Behind the battery of a mobile robot we want an upright mount for its power electronics. Positions are from the robot's axis, looking from the rear, and from the base plate's top.

Units, all on M4 x 8 screws from the rear, through ears 3 mm thick:
- motor driver, 420 g: holes 69 mm to each side, 25 and 89 mm up; its plugs reach 112 mm up
- two contactors, 70 g each: holes 95 mm to each side, 42 and 86 mm up
- charge diode, 24 mm wide: holes 128 mm to the left, 14 and 62 mm up

The plate has M5 threads 149 mm behind the axis, in the middle and 130 mm to each side; they are used before the units go on. The battery's rear face is 132 mm behind the axis, with 5 mm pads between. It pushes with 17 N in a hard stop in reverse. A cover lies 154 mm up. 200 a year.

An L of 2 mm DC01 steel does the job: laser cut, one fold, zinc plated. The upright's front face stands 137 mm behind the axis, so 5 mm pads just fill the space to the battery and stop it from sliding back.

All ten unit screws go into M4 nuts pressed in from the battery side. They stand 2 mm proud and the screws' tips 1 mm more, which leaves 2 mm to the pack. A 10 mm screw would touch it, so none may be longer than 8 mm. One person can fit every unit from the rear.

The shelf is 284 mm wide, as the diode's outer edge lies 140 mm from the middle. It is 118 mm high, which backs the driver and its plugs and stays under the cover. The foot runs rearward, away from the battery, with three 5.5 mm holes. The units later hang over it, so it is screwed down first. The top corners are rounded to 6 mm.

CAD program (FreeCAD, mm):

```python
"""Driver shelf."""

import math

import FreeCAD as App
import Part
from FreeCAD import Vector

sheet_t, bend_r = 2, 2
clear = {3: 3.4, 4: 4.5, 5: 5.5, 6: 6.6}  # clearance holes
clinch = {3: (6.3, 1.5, 4.2), 4: (7.9, 2, 5.4), 5: (8.7, 2, 6.4)}  # self-clinching nuts: body across, high, hole
pad_t = 5
battery_size = (180, 234, 140)
battery_y = 15
shelf_y = battery_y + battery_size[1] / 2 + pad_t + sheet_t / 2
shelf_w = 284
shelf_h = 118
shelf_foot_y = 157
shelf_feet = [(-130, 149), (0, 149), (130, 149)]
ear_l = 12
unit_sizes = {  # length, width, height, and the distance between the two holes of an ear
    "Inverter": (130, 88, 52, 60),
    "Computer": (120, 100, 42, 70),
    "Ballast": (130, 38, 28, 0),
    "Converter": (56, 44, 22, 0),
    "Speaker": (36, 36, 16, 0),
    "Motor driver": (126, 97, 31, 64),
    "Contactor": (32, 32, 36, 0),
    "Charge diode": (36, 24, 14, 0),
}


def corners(length, width):
    return [(sx * length / 2, sy * width / 2) for sx in (-1, 1) for sy in (-1, 1)]


def place(x, y, z=0, axis=Vector(0, 0, 1), angle=0):
    return App.Placement(Vector(x, y, z), App.Rotation(axis, angle))


def radial(r, bearing, z):
    """A place whose z axis points away from the robot's axis, with its y axis up."""
    return place(0, 0, angle=bearing) * place(0, -r, z, Vector(1, 0, 0), 90)


def unit_holes(name):
    length, _, _, span = unit_sizes[name]
    return sorted(set(corners(length + ear_l, span)))


shelf_face = radial(shelf_y + sheet_t / 2, 180, 0)
shelf_units = {
    "Motor driver": [place(0, 57)],
    "Contactor": [place(x, 64, angle=90) for x in (-95, 95)],
    "Charge diode": [place(-128, 38, angle=90)],
}
shelf_holes = [at.multVec(Vector(x, y, 0)) for name, ats in shelf_units.items() for at in ats for x, y in unit_holes(name)]


def make_driver_shelf():
    x = -shelf_w / 2
    back, front = shelf_y - sheet_t / 2, shelf_y + sheet_t / 2
    outer_r = bend_r + sheet_t
    bend_y, bend_z = back + outer_r, outer_r  # centre of the bend

    def on_bend(r):
        return Vector(x, bend_y - r * math.sqrt(0.5), bend_z - r * math.sqrt(0.5))

    p1 = Vector(x, shelf_foot_y, 0)
    p2 = Vector(x, bend_y, 0)
    p3 = Vector(x, back, bend_z)
    p4 = Vector(x, back, shelf_h)
    p5 = Vector(x, front, shelf_h)
    p6 = Vector(x, front, bend_z)
    p7 = Vector(x, bend_y, sheet_t)
    p8 = Vector(x, shelf_foot_y, sheet_t)
    section = Part.Wire([
        Part.LineSegment(p1, p2).toShape(),
        Part.Arc(p2, on_bend(outer_r), p3).toShape(),
        Part.LineSegment(p3, p4).toShape(),
        Part.LineSegment(p4, p5).toShape(),
        Part.LineSegment(p5, p6).toShape(),
        Part.Arc(p6, on_bend(bend_r), p7).toShape(),
        Part.LineSegment(p7, p8).toShape(),
        Part.LineSegment(p8, p1).toShape(),
    ])
    shelf = Part.Face(section).extrude(Vector(shelf_w, 0, 0))

    top_corners = [
        e for e in shelf.Edges
        if abs(e.CenterOfMass.z - shelf_h) < 1e-4 and abs(abs(e.CenterOfMass.x) - shelf_w / 2) < 1e-4
    ]
    shelf = shelf.makeFillet(6, top_corners)

    holes = [Part.makeCylinder(clear[5] / 2, sheet_t, Vector(fx, fy, 0)) for fx, fy in shelf_feet]
    holes += [
        Part.makeCylinder(clinch[4][2] / 2, sheet_t, shelf_face.multVec(p), Vector(0, -1, 0))
        for p in shelf_holes
    ]
    return shelf.cut(holes)


result = make_driver_shelf()
Part.show(result)
```
